Four of these pull a vacuum pump's flange up against a thick collar. Datum is the collar's flat underside; depths are downward and radii from the pump's axis.

The flange is 47.5 mm in radius, its underside 15.9 mm down. A groove in that underside, radius 40 to 45, goes 2 mm up into the flange. Below the flange the pump's neck has a radius of 40. The collar has an M8 thread at radius 55 for each piece and ends at radius 66; the screw enters from below with washers of 15 mm outside diameter.

Each piece must press the flange with 2 kN, enough to close the seal and hold a tugged hose. The pump can't be threaded through anything, so they go on from the side. Dry lab air, up to 80 °C. That makes 4,800 a year.

The piece is a lever. Its heel stands on the collar at radius 60 to 63, its nose goes 2 mm up into the groove at radius 40.5 to 43.8, and the screw pulls between them. The nose gets 6.5/19.35, about a third of the screw's force, so 2 kN needs 6 kN in the M8.

One section serves the whole length, so I saw 16 mm slices from a 6061-T6 extrusion and drill one Ø8.5 hole. At 4,800 a year that beats milling each hook.

The arm under the flange is 7.1 mm high. Where it meets the main block, 2,000 N × 5.9 mm on 16 × 7.1²/6 mm³ gives about 88 MPa, a third of yield. A straight 16 mm nose still fits the round groove: its corners reach radius 44.5. Between heel and flange the top is cut back by 3 mm, so only the two ends touch.

The model, in FreeCAD:

```python
"""Claw. The solid's origin is on the screw's axis, 55 mm out from the pump's, level with the collar's underside; x points outward, z up."""

import math

import FreeCAD as App
import Part
from FreeCAD import Vector

NECK_R = 40
ISO_R = 47.5
ISO_T = 12
RING_WEB = 3.9
BOLT_R = 55
CLAW_W = 16
CLAW_H = 23.4
CLAW_NOSE, CLAW_THROAT = -RING_WEB - ISO_T + 2, -RING_WEB - ISO_T - 0.4
CLAW = [(63, 0, 0.5), (60, 0, 0.5), (60, -3, 0.5), (ISO_R + 0.5, -3, 1.5), (ISO_R + 0.5, CLAW_THROAT, 0.4),
        (ISO_R - 3.7, CLAW_THROAT, 0.4), (ISO_R - 3.7, CLAW_NOSE, 0.5), (NECK_R + 0.5, CLAW_NOSE, 0.5),
        (NECK_R + 0.5, -CLAW_H, 5), (63, -CLAW_H, 2.5)]


def section(corners):
    points = [Vector(x, 0, z) for x, z, r in corners]
    arcs = []
    for i, (x, z, r) in enumerate(corners):
        corner = points[i]
        to_last = (points[i - 1] - corner).normalize()
        to_next = (points(i + 1) if callable(points) else points[(i + 1) % len(points)]) - corner
        to_next.normalize()
        # all corners are square
        middle = corner + (to_last + to_next) * (r * (1 - math.sqrt(0.5)))
        arcs.append((corner + to_last * r, middle, corner + to_next * r))
    edges = []
    for i, (start, middle, end) in enumerate(arcs):
        edges.append(Part.LineSegment(arcs[i - 1][2], start).toShape())
        edges.append(Part.Arc(start, middle, end).toShape())
    return Part.Face(Part.Wire(edges))


profile = section(CLAW).translated(Vector(-BOLT_R, -CLAW_W / 2, 0))
claw = profile.extrude(Vector(0, CLAW_W, 0))
claw = claw.cut(Part.makeCylinder(4.25, CLAW_H + 2, Vector(0, 0, -CLAW_H - 1)))

result = claw
Part.show(result)
```
